This plate closes the bottom of an indoor switchboard's three cable boxes over a damp trench; measure x from the cabinet's middle, y rearwards from its front and z up from the floor. Nine single-core cables, each carrying one phase of up to 400 A at 50 Hz, pass at y 165, in groups of three centred on x 0 and ±397 and 107 apart, each in a sleeve for a 60 mm hole, while M6 fasteners join the plate to the side panels (faces x ±588, at y 61 and 370, z 13), to the front foot and partitions (face y 0, x ±204 and ±233, z 27), to the partitions' feet (x ±204 and ±239, y 40 and 250) and to an arc shield (x ±170 and ±540, y 365). Doors under 10 kg hook over its front edge, 42 high, between side-panel flanges that begin at x ±560; corner posts reach back to y 30, and 2,000 plates are needed a year.

The plate has to locate four kinds of neighbour and still lie flat on the floor, so I make it from one 2 mm sheet of DC01, laser-cut, folded and powder coated against the damp.

The front edge folds up to 42 mm. It is the sill for the doors, and it also takes the four bolts at z 27. It is 1,118 mm long and so ends 1 mm short of the side panels' flanges. The plate behind is notched back to y 8 there.

Each side folds up to 26 mm, with its outer face at x 588 and two 8.7 mm holes for clinch nuts. These folds start at y 40, clear of the corner posts. The rear edge stays flat at y 390, behind the shield's studs.

Partitions and shield stand on twelve pressed-in studs in 6 mm holes, so nobody has to hold a bolt head from below. Nine 60 mm holes take the cable sleeves. Left separate, each hole would close a ring of magnetic steel round a single phase: at 400 A the field at its edge would be 400 / (π × 0.060) = 2,100 A/m, which brings DC01 close to saturation and heats it. So 2 mm slots along y 165 join the three holes of each group, six slots in all, and the steel surrounds only all three phases together, whose currents cancel. Silicone sealant fills the slots after coating, to keep out the trench's damp.

CAD program (build123d, mm):

```python
"""Floor plate."""

from functools import cache
from math import dist
from build123d import *

HALF = 593
SHEET = 2
WAY_PITCH, PHASE_PITCH = 397, 107
WAYS = {"left switch": -WAY_PITCH, "breaker": 0, "right switch": WAY_PITCH}
PHASES = (-PHASE_PITCH, 0, PHASE_PITCH)
JAMB = 560
DIMPLE = 3
INNER = HALF - SHEET - DIMPLE  # what the side panels screw to
FOOT_HIGH = 42
FOOT_BOLT_X, FOOT_BOLT_Z = (581, 233, 204), 27  # corner post, outer partition, inner partition
TOP_BOLT_X, TOP_BOLT_Y = (567, 239, 204), (40, 250)
FLOOR_SCREWS = [(61, 13), (370, 13)]
CABLE_Y = 165
SHIELD_X = (-540, -170, 170, 540)
SHIELD_STUD_Y = 365
CABLE_HOLE = 60
CABLE_SLOT = 2  # filled with silicone after coating
CUT = Mode.SUBTRACT
CLEAR = {3: 3.4, 4: 4.5, 5: 5.5, 6: 6.6, 8: 9, 10: 11}
CLINCH = {4: 5.4, 6: 8.7}
POLES = [x + p for x in WAYS.values() for p in PHASES]


def raised(sketch, z0, z1, on=Plane.XY, mode=Mode.ADD, draft=0):
    """A sketch extruded from z0 to z1 above a plane."""
    extrude(on.offset(z0) * sketch, abs(z1 - z0), dir=on.z_dir * (1 if z1 > z0 else -1), taper=draft, mode=mode)


def rounds(d, z0, z1, at=((0, 0),), on=Plane.XY, mode=Mode.ADD):
    with Locations(*(on.location * Pos(x, y, (z0 + z1) / 2) for x, y in at)):
        Cylinder(d / 2, abs(z1 - z0), mode=mode)


def holes(d, z0, z1, at=((0, 0),), on=Plane.XY):
    rounds(d, z0, z1, at, on, CUT)


def flange(a, b, t, straight, angle=90, on=Plane.XY, wider=0):
    """Folds a sheet that lies from 0 to t above a plane, beyond the left of a to b. Gives the flange's own plane."""
    start, end = on.from_local_coords(a), on.from_local_coords(b)
    edge, wide = Plane(start, end - start, on.z_dir), dist(a, b)
    axis = Axis(edge.from_local_coords((0, 0, 2 * t if angle > 0 else -t)), edge.x_dir * (1 if angle > 0 else -1))
    revolve(edge * (Plane.XZ * oblong((0, wide), (0, t))), axis, abs(angle))
    origin = axis.position + (start - axis.position).rotate(Axis((0, 0, 0), axis.direction), abs(angle))
    leg = Plane(origin, edge.x_dir, edge.z_dir.rotate(Axis((0, 0, 0), axis.direction), abs(angle)))
    raised(oblong((-wider, wide + wider), (0, straight)), 0, t, leg)
    return leg


def outline(points, r=0):
    """A polygon with all corners rounded by r; a third number rounds that corner alone."""
    corners = [p[:2] for p in points]
    area = sum(a[0] * b[1] - b[0] * a[1] for a, b in zip(corners, corners[1:] + corners[:1]))
    with BuildSketch() as s:
        Polygon(*(corners if area > 0 else corners[::-1]), align=None)
        if r:
            fillet(s.vertices(), r)
        for x, y, radius in (p for p in points if len(p) > 2):
            fillet(s.vertices().sort_by_distance((x, y, 0))[0], radius)
    return s.sketch


def oblong(x, y, r=0):
    return outline([(x[0], y[0]), (x[1], y[0]), (x[1], y[1]), (x[0], y[1])], r)


ALONG_X = Plane.YZ  # sketches in (y, z), heights along +x
ALONG_Y = Plane.ZX  # sketches in (z, x), heights along +y
FLOOR_STUDS = [(s * x, y) for s in (-1, 1) for x in TOP_BOLT_X[1:] for y in TOP_BOLT_Y]


@cache
def make_floor_plate():
    t, half, sill = SHEET, INNER - 2 * SHEET, JAMB - 1
    with BuildPart() as p:
        raised(outline([(-sill, 2 * t), (sill, 2 * t), (sill, 8), (half, 8), (half, 390), (-half, 390), (-half, 8), (-sill, 8)]), 0, t)
        flange((sill, 2 * t), (-sill, 2 * t), t, FOOT_HIGH - 2 * t)
        flange((-half, 40), (-half, 390), t, 22)
        flange((half, 390), (half, 40), t, 22)
        holes(CLINCH[6], -HALF, HALF, FLOOR_SCREWS, ALONG_X)
        holes(CLEAR[6], 0, t, [(FOOT_BOLT_Z, s * x) for s in (-1, 1) for x in FOOT_BOLT_X[1:]], ALONG_Y)
        holes(6, 0, t, FLOOR_STUDS + [(x, SHIELD_STUD_Y) for x in SHIELD_X])
        holes(CABLE_HOLE, 0, t, [(x, CABLE_Y) for x in POLES])
        for x in WAYS.values():  # slots, so that no steel closes round a single phase
            raised(oblong((x - PHASE_PITCH, x + PHASE_PITCH), (CABLE_Y - CABLE_SLOT / 2, CABLE_Y + CABLE_SLOT / 2)), 0, t, mode=CUT)
    return p.part


result = make_floor_plate()
```
